A rocking bar links the suspension of a rover's two sides. This part holds the bar's upright pivot inside the body. Two a year. Datum: the axis of a cross tube, in the body's middle plane; y aft, z up.

- Cross tube: 14 mm in diameter, passes through at the datum and needs support.
- Bar pivot: M5 shoulder screw with 9.5 mm of thread, at y = 72. The bar's 14 mm bush flange rests at z = 32.5.
- Floor: 1 mm sheet with its top at z = -23; an M3 screw comes up at y = -4.
- Floor beam: 6 mm wide, centred at y = 86, its top at z = -11; an M3 screw comes up through it.
- Inertial sensor: sits level at z = 13, with M2.5 screws at y = 12 and 28.
- Load: 158 N fore or aft, 11 mm above the pivot's seat. The cross tube takes the opposite force.

Everything lies in one upright plane, so a flat plate can do it all. I mill the outline from 6061, 8 mm thick, which leaves 1.5 mm on each side of the M5 thread.

The two opposed forces try to tip the post. I spread its feet 90 mm apart, one on the floor and one on the beam, so that the rear foot pulls on the beam and not on thin sheet. The plate rises to the pivot as a triangle, with a window cut out where it would carry little.

The top is 14 mm long, less its rounded corners, and 8 mm wide. It carries a little under half of the bush's flange, which overhangs by 3 mm on each side. There the load gives 158 x 11 = 1.7 N m, about 12 MPa beside the threaded hole, so the post hardly bends and the bar stays true. The tube's hole is 14.03 mm, so the tube slides in by hand. The level shelf above it carries the sensor on two M2.5 threads; like all the others, they are tapped from the edges.

The part in OpenSCAD (millimetres):

```openscad
// Differential post, drawn lying flat: from the tube's axis x runs aft and y up.
// z is the thickness, with the body's middle plane at z = 4.

$fn = 96;
eps = 0.01;

SIDES = [1, -1];  // aft, forward
PITCH = [[2, 0.4], [2.5, 0.45], [3, 0.5], [4, 0.7], [5, 0.8]];
SHEET = 1;
LEAD = 0.3;  // lead-in chamfers
CROSS_SEAT = 14.03;
BAR_Y = 72;
BAR_Z = 34;
POST_T = 8;
POST_FOOT = -4;
POST_SHELF = 13;
POST_R = 3.2;
BEAM_Y = 86;
BEAM_T = 6;
BEAM_H = 12;
BUSH_FLANGE = [14, 1.5];
FLOOR_Z = -24;
IMU_Y = 20;
IMU_SCREWS = 8;

FLOOR_TOP = FLOOR_Z + SHEET;
POST_TOP = BAR_Z - BUSH_FLANGE[1];
POST_FEET = [[POST_FOOT, FLOOR_TOP], [BEAM_Y, FLOOR_TOP + BEAM_H]];
IMU_HOLES = [for (s = SIDES) IMU_Y + s * IMU_SCREWS];

function unit(v) = v / norm(v);

// The arc that rounds corner p between its neighbours a and b.
function corner_arc(a, p, b, r) =
    let (
        u = unit(a - p),
        v = unit(b - p),
        half = acos(u * v) / 2,
        centre = p + unit(u + v) * r / sin(half),
        from = p + u * r / tan(half) - centre,
        start = atan2(from[1], from[0]),
        turn = sign(u[1] * v[0] - u[0] * v[1]) * (180 - 2 * half),
        steps = ceil($fn * abs(turn) / 360)
    )
    [for (i = [0:steps]) centre + r * [cos(start + turn * i / steps), sin(start + turn * i / steps)]];

// A polygon of [x, y, corner radius], with radius 0 for a sharp corner.
module rounded_polygon(corners) {
    n = len(corners);
    xy = [for (c = corners) [c[0], c[1]]];
    polygon([
        for (i = [0:n - 1])
            each corners[i][2] == 0
                ? [xy[i]]
                : corner_arc(xy[(i + n - 1) % n], xy[i], xy[(i + 1) % n], corners[i][2])
    ]);
}

// A tapped hole down -z, with its tap drill three pitches deeper.
module blind_thread(d, depth) {
    pitch = lookup(d, PITCH);
    core = (d - pitch) / 2;
    deep = depth + 3 * pitch;
    rotate_extrude()
        polygon([[0, eps], [0, -deep - core * tan(31)], [core, -deep], [core, -depth], [d / 2, -depth], [d / 2, eps]]);
}

module post_outline() {
    heel = [BEAM_Y + BEAM_T / 2, FLOOR_TOP + BEAM_H];
    rounded_polygon([
        [-11, FLOOR_TOP, 0],
        [BAR_Y + 7, FLOOR_TOP, 0],
        [BAR_Y + 7, heel[1], POST_R],
        [heel[0], heel[1], 0],
        [heel[0], 3, POST_R],
        [BAR_Y + 7, POST_TOP, POST_R],
        [BAR_Y - 7, POST_TOP, POST_R],
        [IMU_Y + 16, POST_SHELF, POST_R],
        [-11, POST_SHELF, POST_R]
    ]);
}

module window_outline() {
    rounded_polygon([
        [11, FLOOR_TOP + 4, POST_R],
        [BAR_Y - 4, FLOOR_TOP + 4, POST_R],
        [BAR_Y - 4, 14, POST_R],
        [BAR_Y - 10, 23, POST_R],
        [IMU_Y + 13, 3, POST_R],
        [11, 3, POST_R]
    ]);
}

// The cross tube's seat, chamfered at both faces.
module cross_seat() {
    r = CROSS_SEAT / 2;
    rotate_extrude()
        polygon([
            [0, -eps], [r + LEAD + eps, -eps], [r, LEAD],
            [r, POST_T - LEAD], [r + LEAD + eps, POST_T + eps], [0, POST_T + eps]
        ]);
}

difference() {
    linear_extrude(POST_T)
        difference() {
            post_outline();
            window_outline();
        }
    cross_seat();
    for (p = POST_FEET)
        translate([p[0], p[1], POST_T / 2]) rotate([90, 0, 0]) blind_thread(3, 8);
    for (y = IMU_HOLES)
        translate([y, POST_SHELF, POST_T / 2]) rotate([-90, 0, 0]) blind_thread(2.5, 5.5);
    translate([BAR_Y, POST_TOP, POST_T / 2]) rotate([-90, 0, 0]) blind_thread(5, 11);
}
```
